The cap on a drilling machine's column holds the arm's lift gears in oil. Design its lid, which also carries the lift motor. Positions are x, y in mm from the column's axis.
- The lid lies in a rebate 15 mm deep, 6 mm inside the cap's outline. That is a circle of 187 mm radius with tangents to a nose, whose rounded corners are near (340, 55), (346, 228), (60, 348) and (-110, 290).
- Motor: IEC 90 B5, 24 kg, at (151.3, 199.7), spigot 130, hole circle 165. Its 44 mm pinion goes in from above.
- The pinion drives a countershaft at (213.0, 194.3). The shaft's upper bearing, 32 mm outside, lies 3 to 12 mm under the lid's seat and needs 0.5 mm of end play. Its lower bearing is in the cap.
- Tooth forces reach 1 kN.
- Column clamp and slip ring, on the axis, are serviced through an opening that a 290 mm hatch covers.
- Oil is filled from above. 120 a year.

Motor and countershaft must stay 62 mm apart, or their gears mesh badly. The lid carries both, so the motor's register and the bearing's seat are bored in one piece. The countershaft's other bearing is in the cap, so two 8 mm dowels put the lid back in the same place each time.

I cast it in grey iron. The outline, the 260 mm service opening and the bearing's boss then come from the pattern, and only faces and bores are cut.

The plate is 15 mm thick and fills the rebate. It gives the motor's M10 screws 15 mm of thread, and 11 mm is left under the 4 mm deep register. The hole below that is 50 mm, so the 44 mm pinion passes.

The boss is 56 mm across and hangs down 13 mm, which covers the whole width of the bearing. The seat slides over the outer ring and ends 0.5 mm above it. Eight sunk M8 screws hold the lid, and its upper rim has a 2 mm chamfer for the hands.

CAD program (OpenSCAD, mm):

```openscad
// Cap lid.

$fn = 96;
FINE = 360;  // facets of the large circles
EPS = 0.01;

// The point that lies so far from start, at that angle.
function toward(start, length, angle) = start + length * [cos(angle), sin(angle)];

function circle_of(count, radius, start = 0, centre = [0, 0]) =
    [for (k = [0 : count - 1]) toward(centre, radius, start + 360 * k / count)];

function centres(m, teeth) = m * (teeth[0] + teeth[1]) / 2;

SNUG = 0.012;
G_1_4 = 13.16;
LEAD_IN = 1;
CAST_EDGE = 2;
CLEAR_8 = 9;
SINK_8 = 15;
// IEC 90 B5
MOTOR_90_CIRCLE = 165;
MOTOR_90_SPIGOT = 130;
HATCH_OPENING = 260;
HATCH_SCREWS = circle_of(6, 137);
CAP_R = 187;
CAP_LID_T = 15;
CAP_NOSE = [[340, 55], [346, 228], [60, 348], [-110, 290]];
CAP_NOSE_R = 20;
CAP_LID_SCREWS = concat(
    [for (a = [180, 225, 270, 315]) toward([0, 0], 168, a)],
    [[320, 66], [325, 214], [60, 326], [-96, 272]]
);
CAP_DOWELS = [toward([0, 0], 168, 235), [255, 243]];
CAP_FILLER = [290, 105];
LID_BOSS_D = 56;
LID_BOSS_END = -13;
LID_REBATE = 6;
LIFT_SCREW = [250, 115];
// module and teeth
LIFT_FIRST = [2, [20, 42]];
LIFT_SECOND = [2.5, [16, 54]];
LIFT_COUNTER = toward(LIFT_SCREW, centres(LIFT_SECOND[0], LIFT_SECOND[1]), 115);
LIFT_MOTOR = toward(LIFT_COUNTER, centres(LIFT_FIRST[0], LIFT_FIRST[1]), 175);
END_FLOAT = 0.5;  // the countershaft's end play, between its upper bearing and the shoulder of the lid's seat
BEARING_BORE = 32 + SNUG;

module boss(d, start, end, at = [[0, 0]]) {
    for (spot = at)
        translate([spot[0], spot[1], start])
            cylinder(d = d, h = end - start);
}

// Clearance holes from far to the head's seat, counterbored from there to near.
module sunk_holes(clear, sink, far, seat, near, at) {
    boss(clear, far, seat + EPS, at);
    boss(sink, seat, near, at);
}

module cap_plan(inset = 0) {
    offset(r = CAP_NOSE_R - inset)
        offset(delta = -CAP_NOSE_R)
            hull() {
                circle(r = CAP_R, $fn = FINE);
                polygon(CAP_NOSE);
            }
}

module cap_lid_casting() {
    difference() {
        union() {
            hull() {
                linear_extrude(CAP_LID_T - CAST_EDGE)
                    cap_plan(LID_REBATE + 1);
                linear_extrude(CAP_LID_T)
                    cap_plan(LID_REBATE + 1 + CAST_EDGE);
            }
            boss(LID_BOSS_D, LID_BOSS_END, EPS, [LIFT_COUNTER]);
        }
        boss(HATCH_OPENING, -EPS, CAP_LID_T + EPS, $fn = FINE);
    }
}

difference() {
    cap_lid_casting();

    // the lid slides over the countershaft's upper bearing
    boss(BEARING_BORE, LID_BOSS_END - EPS, END_FLOAT - 3, [LIFT_COUNTER]);
    boss(26, END_FLOAT - 3 - EPS, -1, [LIFT_COUNTER]);
    translate([LIFT_COUNTER[0], LIFT_COUNTER[1], LID_BOSS_END - EPS])
        cylinder(r1 = BEARING_BORE / 2 + LEAD_IN + EPS, r2 = BEARING_BORE / 2, h = LEAD_IN + EPS);

    boss(50, -EPS, CAP_LID_T, [LIFT_MOTOR]);
    boss(MOTOR_90_SPIGOT, CAP_LID_T - 4, CAP_LID_T + EPS, [LIFT_MOTOR], $fn = 180);
    boss(10, -EPS, CAP_LID_T + EPS, circle_of(4, MOTOR_90_CIRCLE / 2, 45, LIFT_MOTOR));
    boss(G_1_4, -EPS, CAP_LID_T + EPS, [CAP_FILLER]);
    sunk_holes(CLEAR_8, SINK_8, -EPS, 6, CAP_LID_T + EPS, CAP_LID_SCREWS);
    boss(8 + SNUG, -EPS, CAP_LID_T + EPS, CAP_DOWELS);
    boss(5, -EPS, CAP_LID_T + EPS, HATCH_SCREWS);
}
```
